Between a robot's turret motor and its centre gear there is a gap, to be bridged by one free-running gear. From its axis, the motor's pinion (17 teeth) stands 93 mm away and the centre gear (93 teeth) 207 mm, in one line. Both are module 3, 20 degrees, with a 32 mm face, and this gear's faces should be level with theirs.

It runs on two ball bearings, 25 x 52 x 15, on a fixed pin. Their outer rings turn with the gear and must not creep. The chamber leaves a radius of 76 mm round the pin.

The pinion pushes with up to 2.8 kN in both directions, at up to about 1,130 rpm. Everything runs in grease, in a closed chamber. Sixty robots a year take one each.

Both centre distances ask for a pitch radius of 67.5 mm, which makes 45 teeth of module 3. The tip radius of 70.5 mm leaves 5.5 mm to the chamber's wall.

An idler's tooth is pushed on one flank by the pinion and on the other by the centre gear, so its root bends both ways in every turn. At 2.8 kN over 32 mm that is about 75 MPa each way, which case-hardened 16MnCr5 bears. The blank is turned, hobbed and hardened, and the bearing seats are ground last.

The two bearings nearly fill the width, one from each side. A rib 2 mm wide, with a 46 mm bore, keeps them apart and gives both outer rings a shoulder. The seats are 51.988 mm, a light press, because the load travels round the outer rings.

From the seats to the tooth roots there are almost 38 mm of solid metal. I leave out lightening holes: they would add a machining step on a small gear.

CAD program (CadQuery, mm):

```python
"""Idler, drawn round its own axis; z is the height above the robot's floor, so the faces lie at 301 and 333."""

import math
import cadquery as cq

BALL_FIT = 0.012  # interference of a ball bearing's ring, as k5 and M6 give it
MODULE1 = 3
TEETH1 = (17, 45, 93)
GEAR1_Z = (301, 333)


def polar(r, angle):
    return r * math.cos(math.radians(angle)), r * math.sin(math.radians(angle))


def span(ys):
    return ys[1] - ys[0]


def gear_outline(workplane, module, teeth):
    """Involute teeth of 20 degrees, each 0.06 modules thinner than half the pitch, so that two such gears have a backlash of 0.12 modules; one tooth points along +x."""
    pitch, alpha = module * teeth / 2, math.radians(20)
    base, tip, root = pitch * math.cos(alpha), pitch + module, pitch - 1.25 * module

    def half(r):
        a = math.acos(base / r)
        return math.degrees((math.pi / 2 - 0.06) / teeth + math.tan(alpha) - alpha - math.tan(a) + a)

    middle = (root + tip) / 2
    outline = workplane.moveTo(*polar(root, -half(root)))
    for k in range(teeth):
        at = 360 * k / teeth
        outline = (
            outline
            .threePointArc(polar(middle, at - half(middle)), polar(tip, at - half(tip)))
            .threePointArc(polar(tip, at), polar(tip, at + half(tip)))
            .threePointArc(polar(middle, at + half(middle)), polar(root, at + half(root)))
            .threePointArc(polar(root, at + 180 / teeth), polar(root, at + 360 / teeth - half(root)))
        )
    return outline.close()


IDLER_SEAT = 52 - BALL_FIT

z0, z1 = GEAR1_Z
seat_r = IDLER_SEAT / 2

# The bore, with a bearing seat at each end
bore = (
    cq.Workplane("XZ")
    .polyline([
        (0, z0), (26.5, z0), (seat_r, z0 + 0.5), (seat_r, z0 + 15), (23, z0 + 15),
        (23, z1 - 15), (seat_r, z1 - 15), (seat_r, z1 - 0.5), (26.5, z1), (0, z1),
    ])
    .close()
    .revolve(360, (0, 0), (0, 1))
)

gear = (
    gear_outline(cq.Workplane("XY", origin=(0, 0, z0)), MODULE1, TEETH1[1])
    .extrude(span(GEAR1_Z))
    .cut(bore)
)

result = gear
```
